Background: this sliding jaw base links a chuck's wedge to its top jaw. Sizes in mm with the chuck open; depths from the chuck's face, radii from its axis.
- Guide: 62 wide, floor at 84.5; side grooves 93 across, 26 high, centred at 44; rim at radius 190.5.
- Drive: T-groove 15 high, 48 flat width, 26 throat, 16 lips. Floor at radius 31.5 at depth 8, moving out 8 per 35 of depth. It pulls with 123 kN and draws the jaw in 8.
- Cover: 8 thick, sleeve 53 across.
- Top jaw: 1.5 x 60° serration, pitch line 9 before the face; 83 kN, 32.5 above it.
- T-nut: foot 75 x 35 x 10, top 13 below the pitch line; key 25.45.
- Catch pin: 31.9, radius 110, tip at depth 70; the jaw passes 17 inward at assembly.
- 3,000 rpm, so low mass; greased from the rim. 900 a year.

High contact pressure and repeated bending ask for a hard skin over a tough core: 20MnCr5, forged, milled, case hardened and ground.

The hook's ears are 14.95 mm thick and 48 mm wide on a 20 mm neck. Its R3 roots just fill out to the 26 mm throat. The shoulder stays 0.5 mm off the lips, so only the ears pull. The inner tip is cut back to radius 35 mm and clears the cover's sleeve by 0.5 mm when closed.

Ribs 25.95 mm thick resist tipping. They are needed at the ends only, so between two feet the jaw is milled down to a 10 mm web, which saves roughly 1.8 kg of spinning mass.

A 39 x 11 mm T-slot under 13 mm lips takes the nut. The pocket for the pin is 33 mm wide and long enough for the 17 mm assembly travel; outward it allows about half a millimetre. Grease runs from a sunk nipple through blind or plugged drillings to grooves in the ribs and ears.

The part in CadQuery (millimetres):

```python
"""Master jaw."""

import cadquery as cq
import math

STROKE, JAW_STROKE = 35, 8
WEDGE = math.degrees(math.atan(JAW_STROKE / STROKE))
PLAY = 0.05  # in ground sliding fits
GAP = 0.5  # between faces that must not bear
PITCH = {5: 0.8, 6: 1, 8: 1.25, 10: 1.5, 12: 1.75, 20: 2.5, 42: 2}
BODY_D = 381
BODY_T = 145
GUIDE_W, GUIDE_DEPTH = 62, 84
RIB_SPAN, RIB_T, RIB_Z, RIB_CHAMFER = 92, 26, -44, 1.5
RIB_FRONT, RIB_BACK = RIB_Z + RIB_T / 2, RIB_Z - RIB_T / 2
STOP_R, STOP_D, STOP_REACH = 110, 32, 14
TOOTH, TOOTH_ANGLE, TOOTH_FLAT = 1.5, 60, 0.25
ROOT = TOOTH / 4 / math.tan(math.radians(TOOTH_ANGLE / 2))
CREST = ROOT - TOOTH_FLAT / 2 / math.tan(math.radians(TOOTH_ANGLE / 2))
KEY_W = 25.5
SERRATION_Z, MASTER_OUT = 9, 191.5
MASTER_IN = 77.5
RELIEF_W, RELIEF_R = 4.2, 2  # half-round wheel run-out at the roots of the ribs
LEDGE_R = 4  # root of the step, where the grip passes from the serration to the hook
SLOT_W, SLOT_H, SLOT_LIP, SLOT_CORNER, SLOT_R = 39, 11, 13, 14.5, 2  # T-slot
LIP_CHAMFER, LIP_RUNOUT = 0.8, 9
SLOT_Z = SERRATION_Z - SLOT_LIP - SLOT_H
WEB_T, WAIST_R = 10, 8.5  # between its two ribbed feet the jaw is cut down to a web
WAISTS = [(160, SLOT_Z - 5), (MASTER_OUT - 5, RIB_BACK - 2)]  # outer end and ceiling of each step of that cut
HOOK_LEAD, RIB_LEAD = 2, 1.5  # lead-in chamfers
NIPPLE_M, NIPPLE_THREAD, NIPPLE_WELL_D, NIPPLE_WELL = 6, 8, 25, 11  # DIN 71412 A
GREASE_D, GREASE_L, GREASE_RS = 5, 95, (86, 167)  # main way, and the cross drilling in each foot
FEED_Z, FEED_L = -55, 52  # branch to the hook, where the plunger always covers it
BLANK_M = 5
BLANK_THREAD = 5.5
CROSS_D = BLANK_M - PITCH[BLANK_M]
OUTLET_D, RIB_OUTLET_Y, EAR_OUTLET_Y = 2.5, 38, 17
FURROW_W, FURROW_DEPTH, FURROW_R, RIB_FURROW_L, EAR_FURROW_ZS = 2, 0.6, 6, 13, (-52, -74)  # grease grooves
COVER_T = 8
SLEEVE_D = 53
PLUNGER_Z = -COVER_T - GAP
HOOK_R, HOOK_W, HOOK_T, NECK_W, LIP_T, ROOT_R = 31.5, 48, 15, 20, 16, 3
THROAT_W = NECK_W + 2 * ROOT_R
SHOULDER = HOOK_T + LIP_T + GAP
HOOK_IN = SLEEVE_D / 2 + JAW_STROKE + GAP  # the hook's tip is cut back to clear the cover's sleeve
PICKUP = round((GUIDE_DEPTH + PLUNGER_Z) * JAW_STROKE / STROKE)  # so far inward, the hooks meet the mouths of their grooves
POCKET_W, POCKET_DEPTH = STOP_D + 2 * GAP, STOP_REACH + 2 * GAP
POCKET_IN, POCKET_OUT = STOP_R - POCKET_W / 2, STOP_R + STOP_D / 2 + PICKUP
WEDGE_PLANE = cq.Plane(cq.Location((HOOK_R, 0, -COVER_T), (0, -WEDGE, 0)))  # x square to the wedge, z along it


def on_wedge(z, height=0):
    """The (x, z) of a place so high over the floor of the T-groove."""
    wedge = math.radians(WEDGE)
    return HOOK_R + height / math.cos(wedge) - (z + COVER_T) * math.tan(wedge), z


FEED = cq.Location((on_wedge(FEED_Z)[0], 0, FEED_Z), (0, -90 - WEDGE, 0))
CROSSINGS = [(FEED, HOOK_W, HOOK_T, EAR_OUTLET_Y),
             *[(cq.Location((r, 0, RIB_FRONT)), RIB_SPAN, RIB_T, RIB_OUTLET_Y) for r in GREASE_RS]]
BLANKS = [at * cq.Location((0, span / 2, -thick / 2), (-90, 0, 0)) for at, span, thick, _ in CROSSINGS]
FURROWS = [(EAR_OUTLET_Y, *[on_wedge(z, HOOK_T + FURROW_R - FURROW_DEPTH) for z in EAR_FURROW_ZS]),
           *[(RIB_OUTLET_Y, (r, z), (r + RIB_FURROW_L, z))
             for r in GREASE_RS for z in (RIB_FRONT + FURROW_R - FURROW_DEPTH, RIB_BACK - FURROW_R + FURROW_DEPTH)]]
LEADS = [(0, on_wedge(-GUIDE_DEPTH), HOOK_LEAD, 1), (THROAT_W / 2 - GAP, on_wedge(-GUIDE_DEPTH, HOOK_T), HOOK_LEAD, -1),
         *[(GUIDE_W / 2, corner, RIB_LEAD, way)
           for z, way in ((RIB_FRONT, -1), (RIB_BACK, 1)) for corner in (on_wedge(z, SHOULDER), (WAISTS[0][0], z))]]

width, rib = GUIDE_W - PLAY, RIB_T - PLAY
length = MASTER_OUT - HOOK_IN

section = (
    cq.Sketch()
    .rect(RIB_SPAN, rib)
    .vertices()
    .chamfer(RIB_CHAMFER)
    .reset()
    .push([(0, (SERRATION_Z + CREST - GUIDE_DEPTH) / 2 - RIB_Z)])
    .rect(width, GUIDE_DEPTH + SERRATION_Z + CREST)
    .clean()
    .reset()
    .rarray(width, rib + RELIEF_W, 2, 2)
    .slot(RELIEF_W - 2 * RELIEF_R, 2 * RELIEF_R, angle=90, mode="s")
    .reset()
    .clean()
)
jaw = cq.Workplane("YZ", origin=(HOOK_IN, 0, RIB_Z)).placeSketch(section).extrude(length)
keyway = (
    cq.Workplane("XY")
    .box(length, KEY_W, GUIDE_DEPTH, centered=(False, True, False))
    .edges("|X")
    .fillet(LEDGE_R)
    .translate((HOOK_IN, 0, -COVER_T - GAP))
)
jaw = jaw.cut(keyway)

# the T-slot ends short of the step's root
slot = (
    cq.Workplane("XY")
    .box(MASTER_OUT, SLOT_W, SLOT_H, centered=(False, True, False))
    .edges("|Z")
    .fillet(SLOT_CORNER)
    .faces("|Z")
    .edges()
    .fillet(SLOT_R)
    .translate((MASTER_IN, 0, SLOT_Z))
)
jaw = jaw.cut(slot)

# its chamfered lips
lips = cq.Sketch().rect(MASTER_OUT, KEY_W + 2 * LIP_CHAMFER).vertices().fillet(LIP_RUNOUT)
jaw = jaw.cut(
    cq.Workplane("XY", origin=(MASTER_IN + MASTER_OUT / 2, 0, SLOT_Z + SLOT_H))
    .placeSketch(lips)
    .extrude(2 * LIP_CHAMFER, taper=45)
)

# inclined T-hook and its shoulder
half = [
    (PLAY / 2, HOOK_W / 2),
    (HOOK_T - PLAY / 2, HOOK_W / 2),
    (HOOK_T - PLAY / 2, NECK_W / 2),
    (SHOULDER, NECK_W / 2),
    (SHOULDER, BODY_D / 2),
    (SHOULDER + MASTER_OUT, BODY_D / 2),
]
hook = (
    cq.Sketch()
    .polygon([*half, *[(x, -y) for x, y in reversed(half)], half[0]])
    .vertices(cq.selectors.BoxSelector((0, -THROAT_W / 2, -1), (BODY_D, THROAT_W / 2, 1)))
    .fillet(ROOT_R)
)
jaw = jaw.intersect(
    cq.Workplane(WEDGE_PLANE).workplane(offset=-BODY_T).placeSketch(hook).extrude(2 * BODY_T)
)

# ledge that runs under the cover
ledge = (
    cq.Workplane("XY")
    .box(2 * MASTER_IN, 2 * GUIDE_W, BODY_T, centered=(True, True, False))
    .edges("|Y")
    .fillet(LEDGE_R)
    .translate((0, 0, -COVER_T - GAP))
)
jaw = jaw.cut(ledge)

# the gaps of a row of teeth that point up
gaps = (
    cq.Sketch()
    .rarray(TOOTH, TOOTH, round((MASTER_OUT - MASTER_IN) / TOOTH), 1)
    .polygon([(0, -ROOT), ((TOOTH - TOOTH_FLAT) / 2, CREST), ((TOOTH_FLAT - TOOTH) / 2, CREST), (0, -ROOT)])
)
jaw = jaw.cut(
    cq.Workplane("XZ", origin=((MASTER_IN + MASTER_OUT) / 2, GUIDE_W, SERRATION_Z))
    .placeSketch(gaps)
    .extrude(2 * GUIDE_W)
)

for out, ceiling in WAISTS:  # lightens the jaw; its outer end stays whole and shuts the guide
    waist = (
        cq.Workplane("XY")
        .box(out - STOP_R, GUIDE_W, BODY_T, centered=False)
        .edges("|Y")
        .fillet(WAIST_R)
        .faces("|Y")
        .edges()
        .fillet(ROOT_R)
        .translate((STOP_R, WEB_T / 2, ceiling - BODY_T))
    )
    jaw = jaw.cut(waist).cut(waist.mirror("XZ"))

# takes the stop screw's pin
jaw = jaw.cut(
    cq.Workplane("XY", origin=((POCKET_IN + POCKET_OUT) / 2, 0, -GUIDE_DEPTH))
    .slot2D(POCKET_OUT - POCKET_IN, POCKET_W)
    .extrude(POCKET_DEPTH)
)

for y, (x, z), size, way in LEADS:
    lead = (
        cq.Workplane("XZ", origin=(x, -y, z))
        .transformed(rotate=(0, 0, 45 * way))
        .rect(size * 2 ** 0.5, 3 * size)
        .extrude(GUIDE_W)
    )
    jaw = jaw.cut(lead.mirror("XZ", union=True))

for y, (x0, z0), (x1, z1) in FURROWS:
    furrow = (
        cq.Workplane("XZ", origin=((x0 + x1) / 2, FURROW_W / 2 - y, (z0 + z1) / 2))
        .slot2D(
            math.hypot(x1 - x0, z1 - z0) + 2 * FURROW_R,
            2 * FURROW_R,
            math.degrees(math.atan2(z1 - z0, x1 - x0)),
        )
        .extrude(FURROW_W)
    )
    jaw = jaw.cut(furrow.mirror("XZ", union=True))

# grease ways
nipple = cq.Workplane("YZ", origin=(MASTER_OUT, 0, RIB_Z))
jaw = jaw.copyWorkplane(nipple).cboreHole(NIPPLE_M, NIPPLE_WELL_D, NIPPLE_WELL, NIPPLE_WELL + NIPPLE_THREAD)
jaw = jaw.copyWorkplane(nipple).hole(GREASE_D, NIPPLE_WELL + GREASE_L)
jaw = jaw.copyWorkplane(cq.Workplane(cq.Plane(FEED))).hole(CROSS_D, FEED_L)
for (at, span, thick, y), mouth in zip(CROSSINGS, BLANKS):
    jaw = jaw.copyWorkplane(cq.Workplane(cq.Plane(mouth))).cboreHole(
        CROSS_D, BLANK_M, BLANK_THREAD, span / 2 + y + OUTLET_D
    )
    jaw = (
        jaw.copyWorkplane(cq.Workplane(cq.Plane(at)))
        .pushPoints([(0, y), (0, -y)])
        .hole(OUTLET_D, thick)
    )

result = jaw
```
